The centre wing of a drone needs its leading edge. The wing is straight, with the same section from end to end, and 1,400 mm long. Its skins are 1 mm plywood and can't be bent round the nose, so they begin 6.5 mm behind the leading edge, above and below. The ribs end 12.3 mm behind it.

Heights of the outer surface from the chord line:

| Back from leading edge | Above | Below |
|---|---|---|
| 2 mm | 7.0 | 4.0 |
| 6.5 mm | 12.2 | 7.1 |
| 12 mm | 16.1 | 9.3 |

Your piece must join both skins into a closed box, which passes up to 0.5 N per mm of length in shear. The spars are carbon and hardly change length, while the sun heats the skin from 20 to 70 °C. It also meets rain and rough hands. We build 150 wings a year.

The edge must keep its length beside carbon. A nylon strip of 1.4 m would grow about 7 mm over 50 K; spruce along the grain grows about 0.3 mm. Spruce is also light enough to be left solid, which stands knocks.

The section is constant, so the strip is sawn to length from a planed moulding. Its back and ends are varnished before assembly, while the faces under the skins stay bare wood for the glue. The nose is varnished and painted once the skins are on and the seam is sanded.

Its front is the aerofoil's nose. Behind that a small level land runs back on each side to a flank 1.15 mm inside the surface, which takes the 1 mm skin and its glue. The small notch ahead of the skin's edge is filled and sanded flush.

The strip ends 12 mm back, just ahead of the ribs. That leaves a lap of about 5 mm under each skin, where 0.5 N/mm makes 0.1 MPa in the glue.

CAD program (FreeCAD, mm):

```python
"""Centre nose strip. x runs along the wing, y down from the chord line and z forward from the strip's back, so the leading edge is at z = 12."""

import math
import FreeCAD as App
import Part
from FreeCAD import Vector

BOND = 0.2
JOINT_X = 700
ROOT_CHORD = 325
FOIL_UP, FOIL_DOWN = 0.095, 0.055  # heights above and below the chord, as parts of it
SKIN, TRAILING = 1, 1.3  # a skin's wall, and its height at the trailing edge. Birch aircraft plywood, face grain spanwise: it stays as long as the carbon in sun and frost
SKIN_FROM = 0.02  # the part of the chord where the plywood begins, on the nose strip's flanks; the seam is filled and sanded flush
NOSE_LAP = 12


def foil_height(u, chord, height):
    return 10 * height * chord * (0.2969 * u**0.5 - 0.126 * u - 0.3516 * u**2 + 0.2843 * u**3 - 0.1036 * u**4) + math.copysign(TRAILING, height) * u


def foil_point(u, chord, height, inset=0.0):
    """(y, z) from the leading edge, at a part of the chord and so far inside the skin. A negative height is the underside."""
    if not u:
        return -inset, 0
    slope = (foil_height(u + 1e-5, chord, height) - foil_height(u - 1e-5, chord, height)) / (2e-5 * chord)
    shift = inset * math.copysign(1, height) / math.hypot(1, slope)
    return -u * chord - shift * slope, foil_height(u, chord, height) - shift


def foil_run(x, height, start, end, inset=0.0):
    """A stretch of the aerofoil, between two parts of the chord."""
    us = [(start**0.5 + (end**0.5 - start**0.5) * k / 12) ** 2 for k in range(13)]
    points = [Vector(x, -z, NOSE_LAP + y) for y, z in (foil_point(u, ROOT_CHORD, height, inset) for u in us)]
    curve = Part.BSplineCurve()
    curve.interpolate(Points=points, Parameters=[float(k) for k in range(13)])
    return curve.toShape(), points[0], points[-1]


SKIN_ROOM = SKIN + 0.75 * BOND  # what is glued to a skin lies so far inside the aerofoil


def nose_section(x, heights):
    """The aerofoil's nose, a level land, and a flank for each skin."""
    edges, ends = [], []
    for height in heights:
        flank, flank_start, flank_end = foil_run(x, height, SKIN_FROM, 0.1, SKIN_ROOM)
        low, high = 0, SKIN_FROM
        for _ in range(30):
            u = (low + high) / 2
            low, high = (u, high) if abs(foil_height(u, ROOT_CHORD, height)) < abs(flank_start.y) else (low, u)
        nose, _, nose_end = foil_run(x, height, 0, u)
        edges += [nose, Part.LineSegment(nose_end, flank_start).toShape(), flank]
        ends.append(flank_end)
    edges.append(Part.LineSegment(*ends).toShape())
    return Part.Wire(Part.sortEdges(edges)[0])


def make_centre_nose_strip():
    section = Part.Face(nose_section(-JOINT_X, (FOIL_UP, -FOIL_DOWN)))
    strip = section.extrude(Vector(2 * JOINT_X, 0, 0))
    room = Part.makeBox(2 * JOINT_X + 20, 100, 50, Vector(-JOINT_X - 10, -50, 0))
    return strip.common(room)


result = make_centre_nose_strip()
Part.show(result)
```
